Between a furnace's inner heat shield and its outer can there is room for one more layer, which should send heat back to the crucible and touch its neighbours as little as possible. Its foot stands on a ledge of the cool base plate, round a step 44.9 mm across and 2 mm high; measured from that ledge, the crown that closes the furnace lies 197 mm ahead. The can's bore is 46.2 mm, the inner shield reaches 44.95 mm across at its widest, and a hoop of 0.25 mm wire goes round this layer at 184 mm to keep it off the can. A filament at up to 1,300 °C heats it from inside, and it may grow up to 0.7 mm more than the can. It works at 1e-10 mbar; 60 a year are needed.

This layer has to fit a gap of 0.6 mm a side and stay loose in it when hot. I cut it from tantalum foil, which stands the heat in vacuum, and roll it into a cylinder.

The foil is 0.125 mm thick, the thinnest that our rolls keep round. Thin foil also carries little heat down to the cool base plate.

The bore is 45.2 mm. It slips over the 44.9 mm step with 0.15 mm a side, and stands 0.125 mm clear of the inner shield's widest point. Outside it measures 45.45 mm. With the wire hoop on, 0.125 mm a side remains to the can, so any touch there is along a thin wire and not over the whole face.

It is 196 mm long and ends 1 mm short of the crown. Growth takes up to 0.7 mm of that, so the foil neither buckles nor lifts the crown. Nothing fixes it to the base plate, and it slides off forward when the can is removed.

The model, in CadQuery:

```python
"""Middle shield."""

import cadquery as cq

JACKET_AT = 114
JACKET_L = 213
RIM, SPIGOT, LINER_SPIGOT = 2.5, 2.5, 2  # steps of the ring that the base plate sits on
COLLAR = 2  # one more step of that ring
REAR_T = RIM + SPIGOT + COLLAR + LINER_SPIGOT
CROWN_AT = JACKET_AT + JACKET_L + 1  # clear of the water jacket round the furnace, which grows 0.5 more in a bake
CAN_T, FOIL, SHIELD_BORES = 0.2, 0.125, (46.2, 45.2, 44.2)  # the thinnest foil that the rolls keep round
SHIELD_WALLS = (CAN_T, FOIL, FOIL)
FOIL_PLAY = 1
STEP_TOPS = (2, 8, 10, 12)
BASE_AT = JACKET_AT + REAR_T
SHIELDS_AT = [BASE_AT + top for top in STEP_TOPS[:-1]]


def shield_length(i):
    return CROWN_AT - SHIELDS_AT[i] - (FOIL_PLAY if i else 0)


i = 1
d = SHIELD_BORES[i] + 2 * SHIELD_WALLS[i]
bore = SHIELD_BORES[i]
length = shield_length(i)

tube = cq.Workplane("XY").circle(d / 2).circle(bore / 2).extrude(length)

result = tube
```
